Please size the spring that turns a belt tensioner's arm. The arm swings 50°. In mid swing we want about 10.3 N m, and as little change over the swing as the room allows.

The two seats are 37.5 mm apart. A hub of 15 mm radius stands inside, and the walls outside begin at 21.5 mm radius, or 20.9 mm a quarter turn from each end. The spring pushes on flat radial faces at both ends. With the arm slack, the front face is 90° anticlockwise from the rear one, seen from the front, and the arm winds it clockwise. The rear end bears on a damper shoe 4 mm high, which fills the 60° clockwise of that end, so the coil must pass over it on its first way round.

It lives at -40 to 120 °C and rocks constantly with the belt. We need 100,000 a year.

Constant rocking at this torque calls for chrome-silicon spring wire, coiled cold, stress relieved, peened and coated with zinc flake.

A soft rate wants thin wire and many turns; stress wants thick wire. With 5 mm wire, 6.25 turns fill the 37.5 mm at a pitch of 5.2 mm. At 18.3 mm mean radius the rate is 0.154 N m a degree. Wound 42° at assembly, it gives 6.4 N m slack, 10.3 in mid swing and 14.1 fully back. That last is 1,150 MPa, or 1,280 on the inner side of the wire, about the limit for this wire. A 4.5 mm wire would be softer but pass 1,400 MPa.

The coil is right-handed, so the end faces push it open and plain cut ends are enough. Loaded, it leans on the 20.9 mm walls near its ends and stays 0.3 mm off the others. Over the shoe its underside is at 4.3 mm or higher.

Those 6.25 turns at 18.3 mm are the coil as it sits with the arm slack, already wound 42°. Coiled to that shape, it would give nothing slack and only 3.8 N m in mid swing, 6.5 too little. So the program draws it free, as the coiler makes it: 6.37 turns at 18.0 mm mean radius and a pitch of 5.1 mm, with the front end 132° anticlockwise from the rear one. The wire is equally long in both shapes, so rate and stress are the same. Free, the coil still clears the hub by 0.5 mm.

CAD program (CadQuery, mm):

```python
"""Torsion spring, free, as it is coiled; assembly winds it 42 degrees.

z runs forward from the middle of the wire's rear end, 2.5 mm in front of the rear seat.
"""

import math

import cadquery as cq

FLOOR_Z = 43
DECK_Z = 5.5
WIRE = 5
SLACK_R = 18.3  # mean radius and turns in place, with the arm slack
SLACK_TURNS = 6.25
PRELOAD = 42  # degrees wound at assembly, which opens the coil
TURNS = SLACK_TURNS + PRELOAD / 360
COIL_R = SLACK_R * SLACK_TURNS / TURNS  # the same length of wire
PITCH = (FLOOR_Z - DECK_Z - WIRE) / TURNS

path = cq.Wire.makeHelix(PITCH, PITCH * TURNS, COIL_R)
start = cq.Plane(
    origin=(COIL_R, 0, 0),
    xDir=(1, 0, 0),
    normal=(0, 2 * math.pi * COIL_R, PITCH),
)
spring = cq.Workplane(start).circle(WIRE / 2).sweep(path, isFrenet=True)

result = spring
```
